Behind a crusher's belt flywheel we need the front half of the guard's back wall. It must go in and come out, sliding forward, with the wheel left on its shaft. 20 a year.

Datum: the shaft's axis, which is 2,095 mm above the floor. The other half of the wall begins at the vertical through that axis. The guard's hood follows a radius of 982 mm over the top and drops straight to the floor in front.

The wheel's hub is 380 mm in diameter and passes through the wall. There are 52 mm free between the bearing cover's screw heads and the wheel's rim.

M12 threads wait on the hood 952 mm in front of the axis, at 155, 1,055 and 1,955 mm above the floor, and on the other half 50 mm in front, at 400, 1,100 and 3,030 mm. Two pieces are welded to the leaf afterwards, on the side away from the wheel: an upright of 38 mm angle steel, 2,700 mm long and 625 mm in front of the axis, against drumming, and at the floor a tab for an M16 anchor, 905 mm in front. Dust, weather and vibration; no load but its own weight.

The wheel stays in place, so the leaf can't be a plate with a closed hole. It ends at the vertical through the shaft and has an open half-circle there, 200 mm in radius, which clears the hub by 10 mm and lets the leaf slide off forward.

The rest follows the hood: straight up the front edge, 982 mm ahead of the axis, then a quarter circle to the top. Leaf and hood edge therefore meet without a gap.

I cut it by laser from 4.76 mm S235 sheet. That is thin for the 52 mm gap, and weighs about 100 kg. The bare sheet is limp: carried flat by its two ends, it would sag by over 200 mm. The welded upright makes it stiff enough to handle in one piece, at about 110 kg in all, and keeps it from drumming. The side toward the wheel stays flat, so that the leaf slides in beside it.

Six 13.5 mm holes match the M12 threads, three to the hood and three to the other half. Their clearance takes up small errors between the welded parts.

CAD program (CadQuery, mm):

```python
"""Guard back leaf, drawn lying flat: y is the height above the floor, the shaft's axis is at (2245, 2095), forward is -x, and z points to the wheel."""

from math import cos, radians, sin
import cadquery as cq

SHEET = 4.76
SHAFT_X, SHAFT_Z = 2245, 2095
GUARD_R = 982
CLEAT = 50.8
CLEAT_L = 200
HUB_HOLE_D = 400
SPLICE_ZS = (400, 1100, 3030)
CLEAR = {12: 13.5}

SHAFT_AT = (SHAFT_X, SHAFT_Z)
CLEAT_INSET = SHEET + CLEAT / 2
CLEAT_PLACES = [(SHAFT_X - GUARD_R + CLEAT_INSET, SHAFT_Z - v) for v in (140, 1040, 1940)]
SPLICE_PLACES = [(SHAFT_X - CLEAT_L / 4, z) for z in SPLICE_ZS]  # cleats across the back panel's joint

panel = (
    cq.Workplane("XY")
    .moveTo(SHAFT_X, 0)
    .lineTo(SHAFT_X - GUARD_R, 0)
    .lineTo(SHAFT_X - GUARD_R, SHAFT_Z)
    .threePointArc(
        (SHAFT_X + GUARD_R * cos(radians(135)), SHAFT_Z + GUARD_R * sin(radians(135))),
        (SHAFT_X, SHAFT_Z + GUARD_R),
    )
    .close()
    .extrude(SHEET)
    .faces(">Z")
    .workplane(origin=(0, 0, 0))
    .pushPoints([SHAFT_AT])
    .hole(HUB_HOLE_D)
    .pushPoints(CLEAT_PLACES + SPLICE_PLACES)
    .hole(CLEAR[12])
)

result = panel
```
